- Turns a flooded line drum from a dry motor, and leads the line's cores out through its tail.
- Places in mm from the tail end.
- Tail: socket spigot Ø4.05 × 3 pressed in; 10 of wiring room; then a 6 long grommet for a 4 mm bore, against a shoulder. A slip ring's shroud, bore 6.04, covers the first 4.5.
- Bearing 6 × 13 × 5 from 8.5; lip seal for Ø6 from 13.5 to 17.5.
- Line: Ø2, arrives square to the axis at 25.8, on the side of the drum's flat, bend radius 6 or more.
- Drum: bore 7.45 with a flat 3.05 from the axis, 27 to 35.5. Pinion: 7.6 and 3.1, 37.2 to 41.2.
- Lip seal for Ø8, lip Ø7.7 when free, 43 to 47; bearing 8 × 16 × 5 from 47.5.
- Clutch: lining Ø12.5 on the end face at 57; cup bore 13.1 from 53, cross pin Ø2 at 55.
- 0.35 N m; line pull 17 N, up to 12 beyond the tail.
- Fresh water; 10,000 a year.

Everything but the clutch goes on from the tail, so the diameters grow that way: 6, 7.5, 7.95, 8, and a 13 mm head whose face is one side of the clutch. The piece is turned from 316 bar, which stands the wet middle, then milled and passivated.

The flat for drum and pinion lies on the 7.5 mm step. That is thinner than the free lip of the 8 mm seal, so the flat's edges can't cut it, and a cone then leads the lip up to its track. The bearing has to pass over that track to its 8 mm seat. If the track were 8 mm too, the bearing would be pressed on over it and could score it, which would let water through to the motor. So the track is 7.95 mm from 43 to 47, and a short cone leads the bearing up to its seat at 47.5.

The tail is bored 4 mm for 19 mm, which gives socket, wiring and grommet their room, then 2.5 mm. A slot 3 mm wide and 6.8 mm long lets the line turn in at its 6 mm radius. Sharp edges could cut the line's jacket as it is pulled through, and water would then creep past the grommet inside the jacket. So the edges that it runs over are rounded by 0.3 mm: those of the slot's mouth, and the bore's where it opens into the slot. To make room for that, the slot is cut 0.5 mm deeper than the bore, which then ends in one round edge, and the 7.5 mm step begins at 27.3.

The slot is the weak section. With the pull beyond the tail, the tail bearing bears 17 × 62/39 = 27 N. At 14.3 mm from it the moment is 386 N mm, and a section modulus of about 10 mm³ gives 39 MPa, far below yield.

The model, in FreeCAD:

```python
"""Reel shaft. The tether enters by a slot and is sealed in the tail; the face of the head is one side of the slip clutch.
Slot and flat lie on steps that are thinner than the nose seal's lip, and a cone leads the lip on to its track.
Z runs from tail to head, and the tail end lies at z = 1: heights here are 1 more than the places in the brief."""

import math
import FreeCAD as App
import Part
from FreeCAD import Vector

OUTLET_Y = 8
DRUM_WIDTH = 40
TETHER_D = 2
BEND_R = 3 * TETHER_D
CLAMP_PAD = 1.2
GEAR_Z = 38.2
GEAR_WIDTH = 4
REEL_SHAFT, REEL_SEAT, REEL_FLAT, REEL_TAIL, REEL_HEAD, REEL_BORE, GROMMET_BORE, TETHER_SLOT = 8, 7.5, 3.05, 6, 13, 2.5, 4, 3
REEL_TRACK = 7.95  # under the nose seal; the bearing passes over it to its seat
SLOT_DEEP, SLOT_EDGE = 0.5, 0.3  # how far the slot goes below the bore, and the rounding of the edges that the tether is drawn over
TAIL_END = 1
SOCKET_SPIGOT = 3
WIRING_ROOM = 10
GROMMET = 6
NOSE_SEAL, NOSE_BEARING, HEAD_END = 44, 48.5, 58
CUP_MOUTH = 54
CLUTCH_PIN = 2
CLUTCH_PIN_Z = 56


def tan(degrees):
    return math.tan(math.radians(degrees))


def turned(points):
    """A profile of (radius, z) revolved about Z."""
    outline = [Vector(-x, 0, z) for x, z in points]  # from -x, so that no seam crosses the slot's mouth
    face = Part.Face(Part.makePolygon(outline + outline[:1]))
    return face.revolve(Vector(0, 0, 0), Vector(0, 0, 1), 360)


def cross_hole(d, y, z, reach=30):
    """A hole along X."""
    return Part.makeCylinder(d / 2, 2 * reach, Vector(-reach, y, z), Vector(1, 0, 0))


DRUM_FORE = OUTLET_Y + DRUM_WIDTH / 2
WEB_Z = DRUM_FORE
TETHER_HOLE_Z = WEB_Z - CLAMP_PAD
SLOT_ENDS = (TETHER_HOLE_Z - BEND_R + 1.7, WEB_Z - 1.7)
HEAD_START, GROMMET_SEAT = NOSE_BEARING + 5, TAIL_END + SOCKET_SPIGOT + WIRING_ROOM + GROMMET

r, track, seat, tail, head, bore, shoulder = REEL_SHAFT / 2, REEL_TRACK / 2, REEL_SEAT / 2, REEL_TAIL / 2, REEL_HEAD / 2, REEL_BORE / 2, GEAR_Z + GEAR_WIDTH
p = turned([(0, TAIL_END), (tail - 0.4, TAIL_END), (tail, TAIL_END + 0.8), (tail, WEB_Z + SLOT_EDGE), (seat - 0.3, WEB_Z + SLOT_EDGE), (seat, WEB_Z + 0.6), (seat, shoulder + 0.2),
            (track, NOSE_SEAL), (track, NOSE_SEAL + 4), (r, NOSE_BEARING), (r, HEAD_START), (head - 1.5, HEAD_START),
            (head, CUP_MOUTH), (head, HEAD_END - 0.3), (head - 0.3, HEAD_END), (0, HEAD_END)])
p = p.cut(turned([(0, TAIL_END), (GROMMET_BORE / 2 + 0.3, TAIL_END), (GROMMET_BORE / 2, TAIL_END + 0.3), (GROMMET_BORE / 2, GROMMET_SEAT), (bore, GROMMET_SEAT), (bore, SLOT_ENDS[0] + 2),
                  (0, SLOT_ENDS[0] + 2 + bore * tan(20))]))
p = p.cut(Part.makeBox(4, 10, shoulder - WEB_Z, Vector(REEL_FLAT, -5, WEB_Z)))

floor, half = -bore - SLOT_DEEP, TETHER_SLOT / 2
z0, z1 = SLOT_ENDS
a, b = Vector(floor, -half, z0), Vector(floor, half, z0)
c, d = Vector(floor, half, z1), Vector(floor, -half, z1)
slot = Part.Wire([
    Part.Arc(a, Vector(floor, 0, z0 - half), b).toShape(),
    Part.LineSegment(b, c).toShape(),
    Part.Arc(c, Vector(floor, 0, z1 + half), d).toShape(),
    Part.LineSegment(d, a).toShape(),
])
p = p.cut(Part.Face(slot).extrude(Vector(head - floor, 0, 0)))

# the edges of the slot's mouth, and the bore's edge in the end of the slot
low = SLOT_ENDS[0] - TETHER_SLOT / 2 - 0.1
edges = []
for e in p.Edges:
    mid = e.valueAt((e.FirstParameter + e.LastParameter) / 2)
    if low < mid.z < WEB_Z and min(abs(math.hypot(mid.x, mid.y) - at) for at in (bore, tail)) < 0.01:
        edges.append(e)
p = p.makeFillet(SLOT_EDGE, edges)
p = p.cut(cross_hole(CLUTCH_PIN, 0, CLUTCH_PIN_Z))

result = p
Part.show(result)
```
